Support for the free end of a drive drum in a robot's thigh. The drum's other end is bolted to a side plate, so this support must take up small errors and not force the drum out of line.

Origin on the drum's axis, at mid-thigh; x along the axis, y to the rear, z up.

- Drum: 129.97 mm round. The part that may be gripped runs from x = 15 to 32. Links turn close to its end face at x = 15, and the hub of one swings over the drum from front to rear, 70 mm from its axis.
- Shelf below: top face at z = −120, from y = −36 to 32, with holes for M6 screws from below at x = 25, y = −27, −11 and 23.
- Order: the support goes over the drum, the side plate onto the drum's other end, the support onto the shelf, and last the shelf onto the side plates, where its screws have 0.3 mm of play each way.
- Load: 7.3 kN, up or down.
- Two to a thigh, one shape for both drums: 200 a year.

The drum is already fixed at one end, so a clamp would pull it toward wherever the clamp happened to sit. I use a closed ring with a 130.1 mm bore, 0.13 mm over the drum. It is screwed down first, while the shelf can still shift, and then the shelf is tightened. Retaining compound then goes in through two 4 mm ports, to fill the gap wherever it lies. One port is at the front of the ring and one at the rear, level with the drum's axis. With both at the front, only 60° apart, compound that shows at the second proves just a sixth of the ring full, and the drum may still move by up to 0.13 mm. So compound goes in by each in turn until it stands all round both edges.

The stay is a 12 mm plate of 6061-T6, at x = 19 to 31, which keeps 4 mm from the drum's end face. The ring is about 3.5 mm thick, so that its outside, 68.5 mm from the axis, stays 1.5 mm clear of the link's hub. When the load pulls upward, each side takes 3.65 kN. At its port only 8 mm of the width is left, so the stress is 3,650 / (3.5 × 8) = 130 MPa, half of yield.

Below the ring the plate narrows to the shelf's 68 mm. A window lightens it and leaves a leg on each side. Three blind M6 threads in the foot have 8 mm of bite.

CAD program (OpenSCAD, mm):

```openscad
// Drum stay.

$fn = 96;
RING_FN = 360;
eps = 0.01;

PITCH = 1;  // ISO metric coarse, M6
LEAD_IN = 0.4;
MODULE_D = 130;

FOOT = -120;
SHELF_Y = [-36, 32];
SHELF_T = 12;

// a stay holds each drum's inner end, so that neither plate is bent
STAY_X = [19, 31];
STAY_RING = 68.5;
STAY_GAP = 0.1;
STAY_PORT = 4;
STAY_WINDOW = [[22, -102], [34, -76], [-34, -76], [-22, -102]];
WINDOW_R = 9;
STAY_PORTS = [90, -90];  // front and rear; once all screws are tight, retaining compound goes in by each in turn until it stands all round both edges

SCREW_M = 6;
SCREW_LENGTH = 20;
SCREW_Y = [-11, -27, 23];

stay_t = STAY_X[1] - STAY_X[0];
stay_mid = (STAY_X[0] + STAY_X[1]) / 2;


// A sketch (y, z) drawn out along x.
module slab(start, end) {
    translate([start, 0, 0])
        rotate([90, 0, 90])
            linear_extrude(end - start)
                children();
}

module stay_outline() {
    hull() {
        circle(STAY_RING, $fn = RING_FN);
        polygon([[0, 0], [SHELF_Y[0], FOOT], [SHELF_Y[1], FOOT]]);
    }
}

module window_outline() {
    offset(r = WINDOW_R)
        offset(delta = -WINDOW_R)
            polygon(STAY_WINDOW);
}

// A fitting bore with its lead-in, down from z = 0 and out through the far face.
module bore(d, depth) {
    rotate_extrude($fn = RING_FN)
        polygon([
            [0, eps],
            [0, -depth - eps],
            [d / 2, -depth - eps],
            [d / 2, -LEAD_IN],
            [d / 2 + LEAD_IN + eps, eps]
        ]);
}

// A blind thread with the drill's run-out, up from z = 0.
module tap(m, grip, length) {
    end = length + 2 * PITCH - grip;
    translate([0, 0, -0.3])
        cylinder(d = m, h = end + 0.3);
    translate([0, 0, -0.3])
        cylinder(d = m - PITCH, h = end + 3 * PITCH + 0.3);
}

module drum_stay() {
    difference() {
        slab(STAY_X[0], STAY_X[1]) stay_outline();

        slab(STAY_X[0] - eps, STAY_X[1] + eps) window_outline();

        translate([STAY_X[1], 0, 0])
            rotate([90, 0, 90])
                bore(MODULE_D + STAY_GAP, stay_t);

        for (a = STAY_PORTS)
            rotate([a, 0, 0])
                translate([stay_mid, 0, STAY_RING - 5])
                    cylinder(d = STAY_PORT, h = 6);

        for (y = SCREW_Y)
            translate([stay_mid, y, FOOT])
                tap(SCREW_M, SHELF_T, SCREW_LENGTH);
    }
}

drum_stay();
```
